- Mount grippers on the end of a robot arm. Grippers are changed often.
- Datum: the tool face; depths run back into the arm.
- Gripper: ISO 9409-1-31.5-4-M5, with four M5 screws on a 31.5 mm circle, a 20 mm centring spigot and a 5 mm dowel at 45° on the same circle.
- Arm: a carrier's end face lies 14 mm behind the tool face. A 19.97 mm pilot stands 4 mm out of it. Four M4 screws come from inside, midway between the M5 ones, and reach 7 mm past the face. A 4 mm dowel at 112.5° on the same circle stands out 5 mm.
- A cover with a 40.4 mm hole ends 3.4 mm behind the tool face.
- Loads: 36 N m of bending at peak, 120 N m of twist in a stop strike.
- Yearly need: 40.

Frequent tool changes wear threads, so the flange is 7075-T6, turned, drilled and hard anodised. Steel would weigh nearly three times as much at the far end of the arm.

A 40 mm spigot passes through the cover and a 46 mm rim, 3 mm thick, hides the cover's edge. One 20 mm bore runs right through. The carrier's pilot centres in its rear 4 mm, and the gripper's spigot in the 10 mm that remain.

Eight threads share the 31.5 mm circle. The M4 threads open into 4.7 mm holes in the face, too small for a 5 mm dowel; only the right one is reamed to 5 mm, 6 mm deep. That leaves 7.5 mm of M4 thread.

At about 5 kN a screw, the joint stays closed up to 20 kN × 6.25 mm = 125 N m of bending. In a strike, friction takes about 47 N m and the rear dowel the rest: 4.6 kN, or 230 MPa on 4 × 5 mm.

CAD program (build123d, mm):

```python
"""Tool flange."""

import math
from build123d import *

TOOL_D, TOOL_RIM, TOOL_SPIGOT, TOOL_T = 46, 3, 40, 14
TOOL_PCD, TOOL_SCREW, TOOL_DOWEL, TOOL_RECESS = 31.5, 5, 5, 20  # ISO 9409-1-31.5-4-M5, with the 20 H7 recess as its pilot
TOOL_MOUTH = 0.5  # lead-in of the recess
TOOL_FIXING = 4
TOOL_DOWEL_AT, TOOL_SINK, TOOL_SINK_DEPTH = 45, 4.7, 6.5  # the M4 threads run out in holes of the face; only that of the tool's dowel is reamed wider
CARRIER_DOWEL = 4
CARRIER_DOWEL_DEPTH = 6
CARRIER_DOWEL_AT = 112.5
REAM_STOCK, REAM_END = 0.2, 0.5  # a blind hole is drilled so much narrower and deeper than it is reamed
EDGE = 0.3  # lead-in chamfer
UP, DOWN = (Align.CENTER, Align.CENTER, Align.MIN), (Align.CENTER, Align.CENTER, Align.MAX)


def outline(outside, inside):
    """The section of a turned piece. Both lists run toward +z; a corner is radius, z and perhaps a chamfer."""
    corners, points = [*outside, *inside[::-1]], []
    for k, (r, z, *cut) in enumerate(corners):
        for r2, z2, *_ in (corners[k - 1], corners[(k + 1) % len(corners)]) if cut else ():
            part = cut[0] / math.hypot(r2 - r, z2 - z)
            points.append((r + (r2 - r) * part, z + (z2 - z) * part))
        points += [] if cut else [(r, z)]
    return points


def section(outside, inside):
    with BuildSketch(Plane.XZ) as sketch:
        Polygon(*outline(outside, inside), align=None)
    return sketch.sketch


def circle(pcd, z, count, start=0, flip=False):
    """Places on a bolt circle, looking toward +z or, flipped, toward -z."""
    return [Rot(0, 0, start + k * 360 / count) * Pos(pcd / 2, 0, z) * Rot(180 * flip, 0, 0) for k in range(count)]


def tool_fixings(z, flip=False):
    return circle(TOOL_PCD, z, 4, TOOL_DOWEL_AT, flip)


def tool_flange_section():
    """z = 0 is the tool face."""
    return ([(TOOL_SPIGOT / 2, -TOOL_T, EDGE), (TOOL_SPIGOT / 2, -TOOL_RIM), (TOOL_D / 2, -TOOL_RIM), (TOOL_D / 2, 0, 0.8)],
            [(TOOL_RECESS / 2, -TOOL_T, TOOL_MOUTH), (TOOL_RECESS / 2, 0, TOOL_MOUTH)])


with BuildPart() as flange:
    revolve(section(*tool_flange_section()), Axis.Z)
    with PolarLocations(TOOL_PCD / 2, 4):
        Cylinder(TOOL_SCREW / 2, TOOL_T, align=DOWN, mode=Mode.SUBTRACT)
    with Locations(*tool_fixings(0)):
        Cylinder(TOOL_FIXING / 2, TOOL_T, align=DOWN, mode=Mode.SUBTRACT)
        Cylinder(TOOL_SINK / 2, TOOL_SINK_DEPTH, align=DOWN, mode=Mode.SUBTRACT)
    with Locations(tool_fixings(0)[0]):
        Cylinder(TOOL_DOWEL / 2, TOOL_SINK_DEPTH - REAM_END, align=DOWN, mode=Mode.SUBTRACT)
    with Locations(*circle(TOOL_PCD, -TOOL_T, 1, CARRIER_DOWEL_AT)):
        Cylinder(CARRIER_DOWEL / 2, CARRIER_DOWEL_DEPTH, align=UP, mode=Mode.SUBTRACT)
        Cylinder((CARRIER_DOWEL - REAM_STOCK) / 2, CARRIER_DOWEL_DEPTH + REAM_END, align=UP, mode=Mode.SUBTRACT)

result = flange.part
```
